- Frames the camera window in the front of a phone stand and holds the pane.
- Datum: the floor of a recess in the column, with an 11 mm hole through its 2 mm wall. A groove behind it, up which the camera's barrel slides, thins the wall to 1 mm. Outward is positive.
- The recess is 8.2 mm in radius and about 4.2 mm deep at its middle; the column is 20 mm in radius. The bezel should stay below the column's surface.
- Pane: clear polycarbonate, 8.8 mm across, 1.5 mm thick.
- Camera: 7 mm barrel with its front at -1.3 mm; it slides past sideways during assembly. Its entrance pupil is at -2.3 mm.
- A view of 105° must stay free.
- The recess is open at the top. When the empty arm is folded fully forward, the phone clamp's jaw comes into the recess and stops on the top of the bezel's rim, about 6 mm above its centre. A push of 4.5 N on the arm, 68 mm from its hinge, then presses on the rim, 31 mm below that hinge, with about 10 N.
- No other load beyond a fingertip; dry rooms.
- 100,000 a year.

The view decides the shape. At half of 105°, a ray from the pupil is 3.0 mm off centre at the datum, so a ledge with a 7.2 mm opening there can carry the pane. Beyond the pane the bezel opens as a cone to 12 mm at its rim, 2.8 mm out. Drawn straight, the ray would reach 6.6 mm there and be cut off. The pane bends it inward, and it leaves at about 5.6 mm, inside the 6.0 mm rim.

A rim 2.8 mm high protects the pane, which lies 1.3 mm behind it, and still stays below the column's curved surface, by 0.3 mm at the sides.

A 10.9 mm spigot centres the bezel in its hole. It ends at -0.9 mm, so the barrel passes with 0.4 mm to spare. The 14.5 mm flange gives the adhesive a flat ring.

The clamp's jaw presses the rim straight back against the recess's floor, inside the flange's edge, so it neither bends nor lifts the ring. At about 40 MPa, the yield strength of ABS, 10 N needs 0.25 mm² of rim. The jaw's edge may leave a faint mark there, but ABS is enough. The ring moulds without slides, parted at its seat.

The part in CadQuery (millimetres):

```python
"""Lens bezel. It seats on z = 0 and looks along +z. The thick window bends the outer rays inward, so that ledge and cone leave 105 degrees of view free."""

import cadquery as cq

LEAD_IN = 0.3
BEZEL_ROOT_D, BEZEL_FACE_D, BEZEL_H, BEZEL_RIM_D, BEZEL_HOLE_D = 14.5, 13.2, 2.8, 12, 11
PANE_D, PANE_T, APERTURE_D = 8.8, 1.5, 7.2  # the window lies on a ledge, level with the recess's floor
BARREL_WAY_WALL = 1

spigot, back, pane, aperture = BEZEL_HOLE_D / 2 - 0.05, 0.1 - BARREL_WAY_WALL, PANE_D / 2 + 0.1, APERTURE_D / 2
bezel = (
    cq.Workplane("XZ")
    .polyline([(aperture - 0.3, back), (spigot - LEAD_IN, back), (spigot, back + LEAD_IN), (spigot, 0), (BEZEL_ROOT_D / 2, 0), (BEZEL_FACE_D / 2, BEZEL_H),
               (BEZEL_RIM_D / 2, BEZEL_H), (pane, PANE_T), (pane, 0), (aperture, 0)])
    .close()
    .revolve(360, (0, 0, 0), (0, 1, 0))
    .faces(">Z")
    .edges(cq.selectors.RadiusNthSelector(-1))
    .fillet(LEAD_IN)
)

result = bezel
```
